Each end bay of a rover's hull has a hatch on top, through which its battery is lifted. This part is the deck round it.

Datum: middle of the inner cross tube's axis; x across the rover, y toward its end. Heights are from the axes of the outer tubes.

1. Outer tubes, 38 mm round: two along y at x ±495, one along x at y 475.
2. The inner cross tube is 25 mm round with its crown at height 7. Beyond it the hull is open.
3. A raised frame, 808 × 369 mm inside with 12 mm corners, is welded on, centred at y 237.5.
4. Six M6 lid screws: from that centre, (±423, 0) and (±210, ±203.5).
5. Rain and wash water must run off, and none may enter through the screws' threads.
6. 20 a year.

Water leaves if the deck ends on the inner tube's crown, with nothing standing above it there. So the sheet lies on that crown, from height 7 to 10, and its edge stops over the tube's axis.

On the other three sides it butts against the outer tubes. Its lower edge touches them 17.7 mm from their axes, which sets the outline at 954.7 × 457.3 mm. The round of the tubes opens a small groove above for the weld.

The opening matches the frame's inside, so nothing catches when a battery is lifted out.

I use 3 mm 5052-H32, which welds well. It holds only three turns of M6, so the six holes are 8.7 mm, for self-clinching nuts with closed ends that let no water through. The sheet is laser-cut, its nut holes are drilled, and it is painted with the hull.

CAD program (build123d, mm):

```python
"""Deck rim. The origin is the middle of the opening, at half the sheet's thickness (height 8.5); y points toward the inner cross tube, against the brief's y."""

import math
from build123d import *

def grid(x, y):
    return [(x, y), (-x, y), (-x, -y), (x, -y)]


TUBE = 38
TOP_X = 495
TOP_Y = 945
BAY_Y = 470
RIM_T = 5
DECK_T = 3
RIM_OUT = 10
RIM_EDGE, DECK_EDGE = (math.sqrt((TUBE / 2) ** 2 - (RIM_OUT - t) ** 2) for t in (RIM_T, DECK_T))  # from a tube's axis to the edge of a rim
COAMING_W = 10
LID_HALF = 436
LID_FROM = 491
LID_TO = 924
LID_LAND = 32
LID_BOLT_IN = 13
LID_Y = (LID_FROM + LID_TO) / 2
LID_BOLTS = [(LID_BOLT_IN - LID_HALF, 0), (LID_HALF - LID_BOLT_IN, 0), *grid(210, (LID_TO - LID_FROM) / 2 - LID_BOLT_IN)]
LOW = (Align.CENTER, Align.CENTER, Align.MIN)


def disc(d, z0, z1, mode=Mode.ADD):
    with Locations((0, 0, z0)):
        Cylinder(d / 2, z1 - z0, align=LOW, mode=mode)


def drill(spots, d, z0=-50, z1=50):
    with Locations(*spots):
        disc(d, z0, z1, Mode.SUBTRACT)


def rectangle(x, y, r=0, centre=(0, 0)):
    face = Face.make_rect(x, y)
    return Pos(*centre) * (face.fillet_2d(r, face.vertices()) if r else face)


def plate(outline, thickness, *holes, windows=()):
    """A flat piece, centred on z = 0; each of holes is (spots, diameter)."""
    with BuildPart() as flat:
        extrude(outline, thickness / 2, both=True)
        for window in windows:
            extrude(window, thickness, both=True, mode=Mode.SUBTRACT)
        for spots, d in holes:
            drill(spots, d)
    return flat.part


CLINCH_HOLE = 8.7
HATCH, COAMING = (rectangle(2 * (LID_HALF - LID_LAND + w), LID_TO - LID_FROM - 2 * (LID_LAND - w), 12 + w) for w in (0, COAMING_W))

near, far = BAY_Y, TOP_Y - DECK_EDGE

result = plate(rectangle(2 * (TOP_X - DECK_EDGE), far - near, centre=(0, LID_Y - (near + far) / 2)), DECK_T, (LID_BOLTS, CLINCH_HOLE), windows=[HATCH])
```
